In a heavy transport vehicle, a coil spring of 90 mm outside diameter pushes up against a fixed bracket in the frame, while a 28 mm rod on the spring's axis passes through that bracket to the wheel's swing arm above; a 45 mm shoulder on the rod must stop against the bracket from below at full rise. Measured from the spring's axis, a frame web stands 65 mm to one side and the frame's end plate 85 mm ahead, both free to be welded to; the spring's end must bear 22 mm below the bracket's top face, on which the arm lands at full drop. The spring pushes with up to 9.6 kN, the rod moves up to 7.5 mm lengthways as the arm swings, and 240 brackets are needed a year.

The bracket has two walls to hold on to, so a flat plate welded into their corner is enough: 130 × 140 mm, laser-cut from 25 mm S355. Taking the side web alone as support, 9.6 kN at 65 mm bends a section 140 wide and 25 thick: 624,000/14,580 = 43 MPa.

The rod swings with the arm, so its opening is a slot, 32 mm wide and 48 long. Around a 28 mm rod that leaves 2 mm at each side and 10 mm lengthways, more than the 7.5 it needs. A round hole of 48 would let the rod's 45 mm shoulder through, which has to stop here at full rise.

A recess of 92 mm diameter, milled 3 mm into the underside, keeps the spring centred and puts its end 22 mm below the top. The top stays plain for the arm to land on.

The model, in build123d:

```python
"""Spring shelf."""

from build123d import *

PAD_T = 25
BAY_X = 350
END_Y = 1080
MODULE_Y = 750
SPRING_X, SPRING_Y, SPRING_SLOT, SPRING_RECESS = 285, -245, (32, 48), 3
SPRING_OD = 90
SHELF_END = -190
CUT = Mode.SUBTRACT


def area(u0, u1, v0, v1, radius=0, mode=Mode.ADD):
    with Locations(((u0 + u1) / 2, (v0 + v1) / 2)):
        if radius:
            RectangleRounded(abs(u1 - u0), abs(v1 - v0), radius, mode=mode)
        else:
            Rectangle(abs(u1 - u0), abs(v1 - v0), mode=mode)


def barrel(d, z0, z1, mode=Mode.ADD):
    with Locations((0, 0, (z0 + z1) / 2)):
        Cylinder(d / 2, abs(z1 - z0), mode=mode)


def spring_shelf():
    """The plate as cut, drawn from the spring's axis."""
    with BuildPart() as shelf:
        with BuildSketch():
            area(SPRING_X - BAY_X, BAY_X - SPRING_X, MODULE_Y - END_Y - SPRING_Y, SHELF_END - SPRING_Y)
            SlotOverall(SPRING_SLOT[1], SPRING_SLOT[0], rotation=90, mode=CUT)
        extrude(amount=PAD_T)
    return shelf.part


with BuildPart() as shelf:
    add(spring_shelf())
    barrel(SPRING_OD + 2, 0, SPRING_RECESS, CUT)

result = shelf.part
```
